We need 20,000 pinions a year for the fastest compound gear in a micro servo, which spins at up to 13,000 rpm on a fixed, hardened 1 mm pin in PTFE grease. The pin is ground 0.008 to 0.010 mm under size, which gives a 1 mm bore its running play. The pinion is driven by a brass wheel 0.7 mm thick that is fixed to its lower end, and drives a 30-tooth wheel of module 0.3, 20° and shift -0.64 at 5.7 mm centres, 3.75:1, with 8 mN m at stall. From the pinion's lower end, the driven wheel lies between 1.05 and 1.95 mm, and a rib of the case limits the height at 2.25 mm.

The bore rubs on the pin at π x 1 mm x 13,000 / 60 = 0.68 m/s, so the material has to be a bearing as well as a gear. Phosphor bronze on hardened steel does both. The pinion is turned from bar and hobbed.

Eight teeth give the ratio. A shift of +0.55 thickens them and moves the root out to 1.98 mm, which leaves 0.49 mm of metal round the 1 mm bore.

The lowest 0.7 mm of the teeth is turned down from 3.25 to 2.6 mm. This stub enters the wheel, its shortened teeth carry the torque, and the full teeth above form a shoulder on the wheel's face. Pressing can close the bore, so it gets its final size afterwards. The length of 2.15 mm covers the driven wheel and leaves 0.1 mm under the rib.

The model, in CadQuery:

```python
"""First pinion."""

from math import acos, cos, pi, radians, sin, tan
import cadquery as cq

MODULE = 0.3
PRESSURE_ANGLE, BACKLASH = 20, 0.01  # off each gear; the shifts give the two fast meshes as much again
# teeth, shift, tip_d
PINIONS = [(7, 0.55, 2.93), (8, 0.55, 3.25), (10, 0.6, 3.9), (11, 0.75, 4.26), (10, 0.6, 3.9)]
FACES = [0.7, 0.9, 1.2, 1.6, 3]
WHEEL_Z = [16.55, 17.6, 18.85, 20.4, 22.65]
PINION_TOP = {1: 18.7, 2: 20.35, 3: 22.3, 4: 25.75}
STUB_D = {1: 2.6, 2: 3.3, 3: 3.7, 4: 3.3}  # a pinion's teeth, turned down, key it into its wheel
STUB_SHORT = {1: 0, 2: 0, 3: 0.3, 4: 0}  # how much shorter each stub is than its wheel is thick
BREAK = 0.1
MAIN_PIN_D = 1.5
SHORT_PIN_D = 1
SPINDLE_D = 2
MOTOR_SHAFT_D = 1
PINION_Z = {stage: WHEEL_Z[stage - 1] + short for stage, short in STUB_SHORT.items()}
PINION_BORE_D = [MOTOR_SHAFT_D, SHORT_PIN_D, MAIN_PIN_D, SPINDLE_D, MAIN_PIN_D]


def polar(radius, angle):
    return radius * cos(angle), radius * sin(angle)


def toothed(teeth, shift, tip_d):
    """The outline of an involute gear, with a tooth on +X."""
    alpha, step = radians(PRESSURE_ANGLE), 2 * pi / teeth
    pitch_r, tip = MODULE * teeth / 2, tip_d / 2
    base, root = pitch_r * cos(alpha), pitch_r + MODULE * (shift - 1.25)
    foot, thick = max(root, base), MODULE * (pi / 2 + 2 * shift * tan(alpha)) - BACKLASH

    def flank(side, radius, middle=0):
        roll = acos(min(1, base / radius))
        return polar(radius, middle + side * (thick / (2 * pitch_r) + tan(alpha) - alpha - tan(roll) + roll))

    radii = [foot + (tip - foot) * (k / 4) ** 2 for k in range(5)]
    outline = cq.Workplane("XY").moveTo(*flank(-1, root))
    for tooth in range(teeth):
        middle = tooth * step
        up = [flank(-1, radius, middle) for radius in radii]
        down = [flank(1, radius, middle) for radius in reversed(radii)]
        if foot > root:
            outline = outline.lineTo(*up[0])
        outline = (
            outline.threePointArc(up[1], up[2])
            .threePointArc(up[3], up[4])
            .threePointArc(polar(tip, middle), down[0])
            .threePointArc(down[1], down[2])
            .threePointArc(down[3], down[4])
        )
        if foot > root:
            outline = outline.lineTo(*flank(1, root, middle))
        outline = outline.threePointArc(polar(root, middle + step / 2), flank(-1, root, middle + step))
    return outline.close()


stage = 1

teeth, shift, tip_d = PINIONS[stage]
shoulder = FACES[stage - 1] - STUB_SHORT[stage]
stub_r, outside = STUB_D[stage] / 2, tip_d
turned_off = (
    cq.Workplane("XZ")
    .polyline([(stub_r - BREAK, 0), (outside, 0), (outside, shoulder), (stub_r, shoulder), (stub_r, BREAK)])
    .close()
    .revolve(360, (0, 0, 0), (0, 1, 0))
)

result = (
    toothed(teeth, shift, tip_d)
    .extrude(PINION_TOP[stage] - PINION_Z[stage])
    .cut(turned_off)
    .faces(">Z")
    .workplane(origin=(0, 0, 0))
    .hole(PINION_BORE_D[stage])
)
```
